This part carries a saw's motor and forms the motor-side half of its handle. Datum: the motor's axis, and depth behind the joint face, where the barrel's mouth ends and the handle's halves meet; angles run from forward, upward.

- Gear casting: spigot 77.0 mm across, 3 mm deep, its shoulder 0.5 mm in front of the joint face; three M5 screws at radius 47.5, at 85, 217 and 328 degrees, in columns that end 19 mm in front of the joint face.
- Baffle: 76.7 mm across, to 16 mm depth.
- Field: 72 mm across, 32 to 77 mm; two 4.2 mm screws at radius 31, above and below.
- Brush holders: 17 mm across, at 108 mm, front and rear.
- Rear bearing in a 26 mm rubber cup: 123 to 130 mm.
- Handle: underside 73 mm from the axis, rising forward at 37 degrees; it holds a 40 x 16 x 17 switch with a 7 mm lock-off button, a 7.5 x 18 x 13 capacitor, a 13 mm cord sleeve and a cord clamp on two 3.5 mm screws 17 mm apart. Its other half closes at the joint face, with five 4.2 mm screws.
- The saw's base passes 41.9 mm below the axis.

Loads: 1.6 N m on the field, 150 N on the handle. Live parts, cooling air. 100,000 yearly.

Live parts and a hand on the outside call for an insulator that resists flame, so I mould it in PA6-GF30 V0. At 100,000 a year one mould can make barrel and handle half together, which saves a joint under the 150 N push.

The barrel is one tube that opens toward the casting, so one core sets mouth, field and bearing seat in line. Walls are 2.5 mm, and the barrel's thickens to 2.95 mm at the mouth. The outside is 83 mm across at the mouth and tapers, so it passes over the base. The mouth is 77.1 mm for the spigot.

Six ribs grip the field at 71.8 mm, without draft there, and a ledge stops it at 77 mm. Between the ribs air flows from twelve slots, 3.3 mm wide, in the end wall. The bearing's cup is squeezed into a bore of about 25.5 mm.

Brush holes open sideways and need slides. The handle half is 16 mm deep with 10 mm rounds, and cross ribs cradle the switch.

CAD program (build123d, mm):

```python
"""Motor housing.

The origin is on the blade spindle's axis, at the blade's seat; X points forward, Y up and Z toward the blade.
The motor's axis is at X 3.96, Y 22.43, and the joint face at Z -60.
"""

from functools import cache
from math import cos, radians, sin, tan
from build123d import *

CUT = Mode.SUBTRACT


def around(r, angle, centre=(0, 0)):
    return centre[0] + r * cos(radians(angle)), centre[1] + r * sin(radians(angle))


MODULE = 0.8
HELIX = 15
PINION_TEETH, GEAR_TEETH = 9, 46  # 25,000 rpm to 4,900 rpm
MOTOR_ANGLE = 80
MOTOR_AT = around((PINION_TEETH + GEAR_TEETH) * MODULE / cos(radians(HELIX)) / 2, MOTOR_ANGLE)
REAR_BEARING = (8, 22, 7, 12.5, -190)  # 608
CUP_R, CUP_FLOOR, CUP_SQUEEZE = 13, 2, 0.3  # rubber round the rear bearing
WALL = 2.5
SPLIT_Z = -60
MOUTH_R = 38.55
MOTOR_ANGLES, MOTOR_SCREW_R = (217, 328, 85), 47.5
MOTOR_SCREWS = [around(MOTOR_SCREW_R, a, MOTOR_AT) for a in MOTOR_ANGLES]
COLUMN_Z = -41
BARREL_R, END_Z, BAFFLE_Z, BRUSH_Z = 41.5, -197, -76, -168
STATOR_R, STATOR_Z, STATOR_SCREW_R = 36, (-137, -92), 31
HOLDER_D = 17
HOLDER_R = (15, 20, 34, 40)
DUCT_ANGLE = 52
DUCT_AT = around(42, DUCT_ANGLE, MOTOR_AT)
HANDLE_HALF, HANDLE_ROUND = 16, 10
HANDLE = [(-78, 4, 30), (-125, 37.5, 20), (-128.5, 56, 14), (-82, 99.5, 600), (-22.5, 144, 13), (-2.5, 140, 16), (12, 120, 200), (48, 61, 25), (33, 25, 15), (14, 4, 15)]
OPENING = [(-7, 105, 6), (-90, 43, 7), (-78, 33, 10), (12, 33, 8), (22, 61, 8)]
BAR = Location((-7, 105, SPLIT_Z), 37)  # along the underside of the grip
HANDLE_SCREWS = [(-110, 49), (-77, 77), (-8, 127), (19, 86.5), (-52, 15)]
SWITCH = (40, 16, 17)
SWITCH_AT = BAR * Pos(-20, 21)
TRIGGER_AT = BAR * Pos(-19.5, 3)
BUTTON_AT = (SWITCH[0] / 3, 0)
BUTTON_D = 7
CAPACITOR, CAPACITOR_AT = (7.5, 18, 13), BAR * Pos(-54, 20)
CLAMP_AT, CLAMP_PITCH, CORD_SQUEEZED = BAR * Location((-96, 23.5), 70), 17, 5.3  # a driver reaches both screws past the blade's guard
SLEEVE_AT = (-71, 19)
SLEEVE_D = 13
SLEEVE_Z = -70


def outline(corners, mode=Mode.ADD):
    """Sketches a polygon; a third number rounds that corner."""
    face = Face(Wire.make_polygon([c[:2] for c in corners]))
    for x, y, r in (c for c in corners if len(c) == 3):
        face = face.fillet_2d(r, [face.vertices().sort_by_distance((x, y, 0))[0]])
    add(face, mode=mode)


def oblong(x0, x1, y0, y1, *r):
    return [(x0, y0, *r), (x1, y0, *r), (x1, y1, *r), (x0, y1, *r)]


def slab(corners, z0, z1, lean=0, edge=0, mode=Mode.ADD):
    """Extrudes a polygon from z0 to z1, with a draft of lean and a rounded far edge."""
    with BuildPart() as prism:
        with BuildSketch(Plane.XY.offset(z0)):
            outline(corners)
        extrude(amount=z1 - z0)
        if lean:
            draft(prism.faces().filter_by(Plane.XY, reverse=True), Plane((0, 0, z0), z_dir=(0, 0, z1 - z0)), lean)
        if edge:
            fillet(prism.faces().filter_by(Plane.XY).sort_by(Axis.Z)[-(z1 > z0)].edges(), edge)
    add(prism.part, mode=mode)


def turned(profile, at=(0, 0), mode=Mode.ADD, arc=(0, 360)):
    """Revolves a profile of (radius, z) about an axis along Z."""
    with BuildPart() as spun:
        with BuildSketch(Plane.XZ):
            outline(profile)
        revolve(axis=Axis.Z, revolution_arc=arc[1] - arc[0])
    add(Location(at, arc[0]) * spun.part, mode=mode)


def post(at, r, z0, z1, lean=0, mode=Mode.ADD):
    """A boss or hole of radius r at z0, which narrows toward z1 by the draft lean."""
    turned([(0, z0), (r, z0), (r - abs(z1 - z0) * tan(radians(lean)), z1), (0, z1)], at, mode)


@cache
def handle_body(wall, side):
    """Half of the handle loop, less a wall all round; side 1 faces the blade."""
    with BuildPart() as body:
        with BuildSketch(Plane.XY.offset(SPLIT_Z)):
            outline(HANDLE)
            outline(OPENING, CUT)
            if wall:
                offset(amount=-wall)
        extrude(amount=side * (HANDLE_HALF - wall))
        draft(body.faces().filter_by(Plane.XY, reverse=True), Plane((0, 0, SPLIT_Z), z_dir=(0, 0, side)), 1.5)
        fillet(body.faces().filter_by(Plane.XY).sort_by(Axis.Z)[-(side > 0)].edges(), HANDLE_ROUND - wall)
    return body.part


def barrel(wall, mode=Mode.ADD):
    mouth = BARREL_R - (BARREL_R - MOUTH_R) * wall / WALL
    turned([(0, SPLIT_Z), (mouth, SPLIT_Z), (BARREL_R - 1.7 - wall, END_Z + wall, 9 - wall), (0, END_Z + wall)], MOTOR_AT, mode)


def wire_duct(wall, mode=Mode.ADD):
    turned([(0, SPLIT_Z), (7.5 - wall, SPLIT_Z), (7 - wall, -94 + wall, 6 - wall), (0, -94 + wall)], DUCT_AT, mode)


def trigger_window(side, mode=Mode.ADD):
    with Locations(TRIGGER_AT):
        slab(oblong(-15.3, 15.3, -7, 3), side * 7.3, 0, -1, mode=mode)


def handle_fittings(side):
    """What both halves have: cradles for switch and capacitor, and the trigger's window."""
    for (length, width, height), place in ((SWITCH, SWITCH_AT), (CAPACITOR, CAPACITOR_AT)):
        with Locations(place):
            slab(oblong(-length / 2 - 3.5, length / 2 + 3.5, -0.8, 0.8), side * 14, side * 2.5, 0.5)
            for u in (-length / 3, length / 3):
                slab(oblong(u - 0.8, u + 0.8, -width / 2 - 3.5, width / 2 + 3.5), side * 14, side * 2.5, 0.5)
            slab(oblong(-length / 2 - 0.1, length / 2 + 0.1, -width / 2 - 0.1, width / 2 + 0.1), side * (height / 2 + 0.1), 0, -0.6, mode=CUT)
    trigger_window(side, CUT)


STATOR_SCREWS = [around(STATOR_SCREW_R, a, MOTOR_AT) for a in (90, 270)]
BRUSH_PLACES = [Location((*MOTOR_AT, BRUSH_Z), (0, a, 0)) for a in (90, -90)]
LUG_Z, WELL_Z, STATOR_WELL_Z = SPLIT_Z - 10, SPLIT_Z - 4.5, -158
HOLDER_SCREWS, HOLDER_SCREW_Z = [around(28, a, MOTOR_AT) for a in (0, 180)], BRUSH_Z - HOLDER_D / 2 - 13.04  # their points bite the holders
BRUSH_BLOCKS, STATOR_BLOCKS = ([Location(MOTOR_AT, a + b) for b in (0, 180)] for a in (0, 90))


def end_pockets(more=0):
    """Cores out the blocks on the end wall that carry the brush holders and the stator."""
    with Locations(*BRUSH_BLOCKS):
        slab(oblong(20.5 - more, 36 + more, -8.7 - more, 8.7 + more, 2), END_Z, BRUSH_Z - 11 + more, 1, mode=CUT)
    with Locations(*STATOR_BLOCKS):
        slab(oblong(26.6 - more, 37.2 + more, -4.4 - more, 4.4 + more, 2.5), END_Z, STATOR_WELL_Z + more, 0.7, mode=CUT)


@cache
def make_motor_housing():  # with the handle's far half
    with BuildPart() as hollow:
        add(handle_body(WALL, -1))
        barrel(0, CUT)
    with BuildPart() as bore:  # its ribs and blocks seat stator, baffle and brush holders
        barrel(WALL)
        with Locations(*[Location(MOTOR_AT, a) for a in range(30, 360, 60)]):
            slab(oblong(STATOR_R - 2, 42, -1.65, 1.65), END_Z, BAFFLE_Z, 0.5, mode=CUT)
        (ledge, top), seat = STATOR_Z, STATOR_R - 0.1  # the ribs grip the stack without draft, between a ledge and a lead-in
        turned([(0, ledge), (seat, ledge), (seat, top), (seat + 0.5, top + 3), (seat + 0.65, BAFFLE_Z), (0, BAFFLE_Z)], MOTOR_AT)
        post(MOTOR_AT, MOUTH_R + 0.4, SPLIT_Z, SPLIT_Z - 1, 30)  # lead-in, so that a tight mouth stretches on to the spigot
        with Locations(*STATOR_BLOCKS):
            slab(oblong(24.2, 46, -6.8, 6.8, 4.5), END_Z, STATOR_WELL_Z + WALL, 0.7, 1, CUT)
        with Locations(*BRUSH_BLOCKS):
            slab(oblong(17.7, 42, -11.4, 11.4), END_Z, BRUSH_Z, 1, mode=CUT)
        with Locations(*BRUSH_PLACES):
            post((0, 0), 10.8, 18.2, 42, mode=CUT)
    with BuildPart() as housing:
        add(handle_body(0, -1))
        barrel(0)
        wire_duct(0)
        for at, angle in zip(MOTOR_SCREWS, MOTOR_ANGLES):
            with Locations(Location(MOTOR_AT, angle)):
                slab([(38, -5.5), (53, -5.5, 5.4), (53, 5.5, 5.4), (38, 5.5)], SPLIT_Z, LUG_Z, 1)
                slab(oblong(BARREL_R, BARREL_R + 1.4, -3, 3), LUG_Z, SPLIT_Z - 3, 1, mode=CUT)  # cores out the lug's root
            post(at, 5.3, SPLIT_Z, COLUMN_Z, 0.7)
            for z in (LUG_Z, COLUMN_Z):
                post(at, 2.7, SPLIT_Z, z, -0.6, CUT)
        add(hollow.part, mode=CUT)
        add(bore.part, mode=CUT)
        # bosses for stator and rear bearing, brush holes and air inlets
        for at in STATOR_SCREWS:
            post(at, 4.3, STATOR_WELL_Z, STATOR_Z[0], 0.6)
            post(at, 1.8, STATOR_Z[0], STATOR_WELL_Z + 2, 0.55, CUT)
        post(MOTOR_AT, CUP_R + 2.3, END_Z + 2, REAR_BEARING[4] + 8, 1)
        post(MOTOR_AT, CUP_R - CUP_SQUEEZE + 0.05, REAR_BEARING[4] + 8, REAR_BEARING[4] - CUP_FLOOR + CUP_SQUEEZE, 0.6, CUT)
        post(MOTOR_AT, 9, REAR_BEARING[4], END_Z + WALL, 1, CUT)
        end_pockets()
        for at in HOLDER_SCREWS:
            post(at, 3.7, BRUSH_Z - 11, HOLDER_SCREW_Z + 0.6, 1)
            post(at, 1.45, HOLDER_SCREW_Z + 0.6, BRUSH_Z - 7, 0.55, CUT)
        with Locations(*BRUSH_PLACES):
            post((0, 0), HOLDER_D / 2, HOLDER_R[1], 45, mode=CUT)
            post((0, 0), 7.2, 17, HOLDER_R[1], mode=CUT)
        with Locations(*[Location(MOTOR_AT, a + b) for a in (0, 90, 180, 270) for b in ((41, 55, 69) if a % 180 == 0 else (21, 35, 49))]):
            slab(oblong(19, 35, -1.65, 1.65, 1.5), END_Z, END_Z + 5, 1, mode=CUT)
        wire_duct(WALL, CUT)
        # handle
        for at in HANDLE_SCREWS:
            post(at, 6.6, SPLIT_Z - 14, SPLIT_Z, 1)
            post(at, 4.4, SPLIT_Z - HANDLE_HALF, WELL_Z, 1, CUT)
            post(at, 4.4, SPLIT_Z, SPLIT_Z - 1.5, mode=CUT)
            post(at, 2.25, SPLIT_Z, WELL_Z, mode=CUT)
        handle_fittings(-1)
        with Locations(SWITCH_AT):
            post(BUTTON_AT, BUTTON_D / 2 + 2.3, -14, -SWITCH[2] / 2 - 0.1, 1)
            post(BUTTON_AT, BUTTON_D / 2 + 0.25, -HANDLE_HALF, 0, mode=CUT)
        post(SLEEVE_AT, 9, SPLIT_Z - 13.6, SLEEVE_Z, 1)
        post(SLEEVE_AT, SLEEVE_D / 2 - 0.2, SLEEVE_Z, SPLIT_Z - HANDLE_HALF, -0.6, CUT)
        with Locations(CLAMP_AT):
            slab(oblong(-1, 1, -CLAMP_PITCH / 2, CLAMP_PITCH / 2), -14, -CORD_SQUEEZED, 1)
            for v in (-CLAMP_PITCH / 2, CLAMP_PITCH / 2):
                post((0, v), 3.75, -14, 0, 1)
                post((0, v), 1.45, 0, -13.5, 0.55, CUT)
    return housing.part


result = make_motor_housing()
```
